In a drone's direct-drive motor this shaft keeps the spinning bell on its bearings and centres the propeller; the bell itself passes the torque to the propeller. The datum is the bell's top face: below it the bell has a 15.00 mm bore, 12 mm long with a 0.5 mm chamfer at the top, then come two bearings of 15 mm bore and 9 mm width, from 12 to 21 mm and from 43 to 52 mm down, and a fixed plate at 57.5 mm; above it the propeller hub has a 20 mm bore. At 4,000 rpm the bell pulls upward with 343 N, which must reach the lower bearing's underside, and 960 shafts a year have to last in spray and dust.

I turn it from 420 stainless, then harden and grind it: it resists spray, and its bearing seats stay true.

A head 19.92 mm across and 2.5 mm high rests on the bell. It carries the upward pull and centres the hub in its 20 mm bore. Under it, 15.04 mm presses into the bell with 0.04 mm of interference. The rest is 15.01 mm, a light press for the bearings, so they pass on easily before the tighter part.

At the lower end a groove, 14.3 mm across and 1.1 mm wide, takes a 1 mm circlip just under the lower bearing. The 343 N goes through it into the inner ring. The shaft ends 56 mm below the datum, 1.5 mm clear of the plate.

A 0.5 mm radius under the head eases the stress there and sits in the bell's chamfer.

The part in CadQuery (millimetres):

```python
"""Motor shaft, head up along Z. The datum, the bell's top face, is at Z = 55."""

import cadquery as cq

LEAD_IN = 0.5
BEARING_BORE = 15
BEARING_W = 9
BEARING_Z = (3, 34)
TOWER_H = BEARING_Z[1] + BEARING_W
BOSS_TOP = 55
SHAFT_HEAD_D = 20
SHAFT_HEAD_H = 2.5
SHAFT_TIGHT = 0.04
JOURNAL_TIGHT = 0.01
CIRCLIP_Z, CIRCLIP_T, CIRCLIP_GROOVE, CIRCLIP_SLOT = 1.9, 1, 14.3, 1.1  # DIN 471 15 x 1


def half_section(points, plane="XZ"):
    """A closed outline to revolve."""
    return cq.Workplane(plane).polyline(points).close()


JOURNAL_R, PRESS_R = (BEARING_BORE + JOURNAL_TIGHT) / 2, (BEARING_BORE + SHAFT_TIGHT) / 2
HEAD_R, SHAFT_TOP = (SHAFT_HEAD_D - 0.08) / 2, BOSS_TOP + SHAFT_HEAD_H
SHAFT_OUTSIDE = [(JOURNAL_R - LEAD_IN, -1), (JOURNAL_R, LEAD_IN - 1), (JOURNAL_R, TOWER_H + 0.5), (PRESS_R, TOWER_H + 1),
                 (PRESS_R, BOSS_TOP), (HEAD_R, BOSS_TOP), (HEAD_R, SHAFT_TOP - LEAD_IN), (HEAD_R - LEAD_IN, SHAFT_TOP)]
GROOVE_Z = CIRCLIP_Z + (CIRCLIP_T - CIRCLIP_SLOT) / 2

floor, top = CIRCLIP_GROOVE / 2, GROOVE_Z + CIRCLIP_SLOT
groove = half_section([(floor, GROOVE_Z), (HEAD_R, GROOVE_Z), (HEAD_R, top), (floor, top)]).revolve(360, (0, 0, 0), (0, 1, 0))
shaft = (
    half_section(SHAFT_OUTSIDE + [(0, SHAFT_TOP), (0, SHAFT_OUTSIDE[0][1])])
    .revolve(360, (0, 0, 0), (0, 1, 0))
    .edges()
    .filter(lambda e: abs(e.Center().z - BOSS_TOP) < 1e-4)
    .sort(lambda e: e.Length())[0]
    .fillet(LEAD_IN)
    .cut(groove)
)

result = shaft
```
